The sliding leg of a trailer's support, between lifting nut and wheel fork. Datum: the point where the leg's axis meets the fork's crown, which slopes at 25° and rises towards the wheel.

- It slides in a 41 mm bore.
- The nut's flange rests on the leg's top, 336 mm above the datum. Below it a knurled spigot, 34.08 mm across and 26 mm long, goes into the leg. It has a groove 6 mm wide and 31 mm across at its bottom, centred 12 mm below the flange. The nut must neither turn nor pull out, though it pulls upwards with about 3.8 kN when the leg is wound hard in.
- A 16 mm screw runs down the middle. After the nut is in, a 5 x 24 mm pin has to be driven across the screw's tip, 57.5 mm above the datum.

The load is 3.9 kN down the axis, and 279 N m because the axle trails by 71 mm. Outdoors, greased; 20,000 a year.

A stock 40 x 3.5 mm tube in S355 slides in the bore with 1 mm of play. At the fork it sees 279,000 / 3,372 = 83 MPa in bending and 10 MPa from the straight load.

The foot is sawn at 25° to stand on the crown, where it is welded. The mitre leaves a sharp tip on its low side. That corner may yield locally near full load, so it needs a proof test.

At the top I bore 34 mm, 28 mm deep, which gives the nut a 0.08 mm press fit and leaves a 3 mm wall. A small lead-in starts the spigot. Once the nut is in, a ball punch sets four dimples, 1.5 mm deep, into its groove. The flange takes the lifting load. The knurled press fit keeps the nut from turning, and together with the dimples it resists the upward pull.

The pin goes in through a 12 mm cross hole. It faces sideways, square to the trail, where bending stress is lowest.

The part in FreeCAD (millimetres):

```python
"""Inner tube. A ball punch dimples its wall into the lifting nut's groove once the nut is in"""

import math

import FreeCAD as App
import Part
from FreeCAD import Vector

CROWN_SLOPE = 25
CROWN_Z = 192
TOP_Z = 570
STROKE = 250
INNER_D = 40
INNER_WALL = 3.5
CAP_T = 6
COLLAR_T = 4
NUT_SEAT, NUT_SEAT_L, SEAT_LEAD, ACCESS_D = 34, 28, 0.5, 12
BEARING_H = 9
SHOULDER_Z = TOP_Z - CAP_T - BEARING_H - COLLAR_T
NUT_L = 30
NUT_FLANGE = 4
NUT_BELOW = 19
STAKES = 4
STAKE_BALL = 7.5
STAKE_DEPTH = 1.5
STAKE_DOWN = 16
SCREW_PIN_D = 5
NUT_Z = SHOULDER_Z - NUT_BELOW
INNER_L = NUT_Z - NUT_FLANGE - CROWN_Z
STOP_PIN_Z = -(NUT_BELOW + NUT_L + STROKE + SCREW_PIN_D / 2)  # from the screw's shoulder
ACCESS_Z = SHOULDER_Z + STOP_PIN_Z - CROWN_Z


def mitred_tube(d, wall, length):
    """The slanted end passes through the origin and falls toward +x."""
    drop = d * math.tan(math.radians(CROWN_SLOPE))
    profile = Part.makePolygon([
        Vector(-d, -d, drop),
        Vector(d, -d, -drop),
        Vector(d, -d, -d),
        Vector(-d, -d, -d),
        Vector(-d, -d, drop),
    ])
    below = Part.Face(profile).extrude(Vector(0, 2 * d, 0))
    base = Vector(0, 0, -d / 2)
    outer = Part.makeCylinder(d / 2, length + d / 2, base)
    bore = Part.makeCylinder(d / 2 - wall, length + d / 2, base)
    return outer.cut(bore).cut(below)


def inner_blank():
    """The stop pin goes in and comes out through the cross hole"""
    access = Part.makeCylinder(
        ACCESS_D / 2, 2 * INNER_D, Vector(0, -INNER_D, ACCESS_Z), Vector(0, 1, 0)
    )
    seat = Part.makeCylinder(NUT_SEAT / 2, NUT_SEAT_L, Vector(0, 0, INNER_L - NUT_SEAT_L))
    lead = Part.makeCone(
        NUT_SEAT / 2, NUT_SEAT / 2 + SEAT_LEAD, SEAT_LEAD, Vector(0, 0, INNER_L - SEAT_LEAD)
    )
    return mitred_tube(INNER_D, INNER_WALL, INNER_L).cut(seat).cut(lead).cut(access)


def polar_array(shape):
    return [
        shape.rotated(Vector(0, 0, 0), Vector(0, 0, 1), (180 + 360 * i) / STAKES)
        for i in range(STAKES)
    ]


blank, inward = inner_blank(), STAKE_BALL / 2 - STAKE_DEPTH
stake_z = INNER_L + NUT_FLANGE - STAKE_DOWN
bumps = polar_array(
    Part.makeSphere(
        STAKE_BALL / 2, Vector(NUT_SEAT / 2 + inward, 0, stake_z), Vector(1, 0, 0), -90, 0, 360
    )
)
dimples = polar_array(
    Part.makeSphere(STAKE_BALL / 2, Vector(INNER_D / 2 + inward, 0, stake_z))
)

result = blank.multiFuse(bumps).cut(dimples)
Part.show(result)
```
